The awning's cloth winds onto this part, which turns on a plug bearing at each end and houses the return spring.

Datum: tube axis and end faces.
- Length between the bearings' flanges: 858 mm.
- Bearing plugs: 60 mm diameter, 13 mm deep. Each has a 7.2 mm wide key gap centred 27.2 mm from the axis and a hole there for a #8 screw. Opposite, the flange is notched 21 mm wide.
- Cloth: 832 mm wide, with a 6 mm round corded hem and a neck of two 0.5 mm layers. The hem's 20 mm flap lies under the first turn. The hem must slide in endwise and be locked.
- Five and a quarter turns of cloth, 0.56 mm each, must stay within 76 mm diameter.
- Spring: needs a 42.2 mm clear bore. Round it goes a plastic sleeve, 46.2 mm outside and open at the hem slot, whose feet are sprung into the tube.
- Cloth pull 260 N; torque 6.3 N m.
- 30,000 a year, inside a closed housing.

The cloth's pull bends the tube, and the slot and screw ports run its whole length, so it is a hollow 6063-T6 extrusion, sawn to length. Inside the housing it can stay bare.

With 63.5 mm outside and a 1.5 mm wall, 260 N spread over 858 mm gives 28 N m at the middle: 6 MPa and 0.2 mm of sag. The full roll comes to about 71 mm.

The hem slot is a 6.7 mm channel sunk inside the wall, with a 3.4 mm mouth that the corded hem cannot pass. The metal closes behind it, so the tube stays a closed section, and it leaves 0.85 mm beside the spring. A port next to the slot breaks into it; a #10 screw there bites both metal and hem.

Opposite, a port for the bearing's #8 screw stands in from the wall. It is 6.7 mm wide and fits the plug's key gap, so the torque does not hang on the screw alone. Its slit faces the axis, and the slit's rounded lips clear the spring's sleeve by 1.1 mm.

The part in CadQuery (millimetres):

```python
"""Roller tube, along x, with the origin on its axis at mid-length."""

from math import atan2, cos, degrees, radians, sin
import cadquery as cq


def polar(centre, radius, angle):
    return centre + cq.Vector(radius * cos(radians(angle)), radius * sin(radians(angle)))


def heading_of(start, end):
    return degrees(atan2(end.y - start.y, end.x - start.x))


ORIGIN = cq.Vector(0, 0)
CASE_L = 888
EDGE_R = 0.3  # corners of the section
NO8_PORT, NO10_PORT, PORT_WALL, PORT_SLIT = 3.7, 4.2, 1.5, 2  # extruded ports, in which long screws form half the thread's depth
TUBE_D = 63.5
TUBE_T = 1.5
TUBE_X = -15
TUBE_L, TUBE_BORE = CASE_L + 2 * TUBE_X, TUBE_D - 2 * TUBE_T
SLOT_D, SLOT_MOUTH, SLOT_R = 6.7, 3.4, 26.8
FABRIC_PORT, TUBE_PORT = polar(ORIGIN, SLOT_R, -9.7), cq.Vector(-27.2, 0)

slot = cq.Vector(SLOT_R, 0)
heading = heading_of(FABRIC_PORT, slot)
wall_t = NO10_PORT + 2 * PORT_WALL + 1
wall_start, wall_end = FABRIC_PORT + cq.Vector(0.5, 0), slot + cq.Vector(0.5, 0)
wall_tip = polar(wall_start, wall_t / 2, heading + 90)  # smooth joint of the wall's side and its round tip
mouth_l = SLOT_D / 2 + 2 * TUBE_T
slit_l = NO8_PORT / 2 + PORT_WALL

# Outline of the tube, with the fabric's slot and port
outline = (
    cq.Sketch()
    .circle(TUBE_D / 2)
    .push([slot])
    .circle(SLOT_D / 2, mode="s")
    .reset()
    .push([slot + cq.Vector(mouth_l / 2, 0)])
    .rect(mouth_l, SLOT_MOUTH, mode="s")
    .reset()
    .push([cq.Location(FABRIC_PORT, cq.Vector(0, 0, 1), heading)])
    .circle(NO10_PORT / 2, mode="s")  # its screw bites the hem
    .reset()
    .clean()
    .vertices()
    .fillet(EDGE_R)
    .reset()
)

# Hollow of the tube, around the walls of the slot and the ports
hollow = (
    cq.Sketch()
    .circle(TUBE_BORE / 2)
    .push([slot])
    .circle(SLOT_D / 2 + TUBE_T, mode="s")
    .reset()
    .push([(wall_start + wall_end) * 0.5])
    .slot((wall_end - wall_start).Length, wall_t, angle=heading, mode="s")
    .reset()
    .push([TUBE_PORT - cq.Vector(PORT_WALL, 0)])
    .circle((NO8_PORT + PORT_WALL) / 2, mode="s")  # foot of the bearing screw's port
    .reset()
    .push([TUBE_PORT])
    .circle(NO8_PORT / 2 + PORT_WALL, mode="s")
    .reset()
    .push([TUBE_PORT + cq.Vector(slit_l / 2, 0)])
    .rect(slit_l, PORT_SLIT)
    .reset()
    .push([TUBE_PORT])
    .circle(NO8_PORT / 2)
    .reset()
    .clean()
    # Rounds each corner that has room for it, which those at the port's foot lack
    .vertices()
    .filter(lambda v: v.Center().x > TUBE_PORT.x and (v.Center() - wall_tip).Length > EDGE_R)
    .fillet(EDGE_R)
    .reset()
)

tube_end = (-TUBE_L / 2, 0, 0)
bore = cq.Workplane("YZ", origin=tube_end).placeSketch(hollow).extrude(TUBE_L)
tube = cq.Workplane("YZ", origin=tube_end).placeSketch(outline).extrude(TUBE_L).cut(bore)

result = tube
```
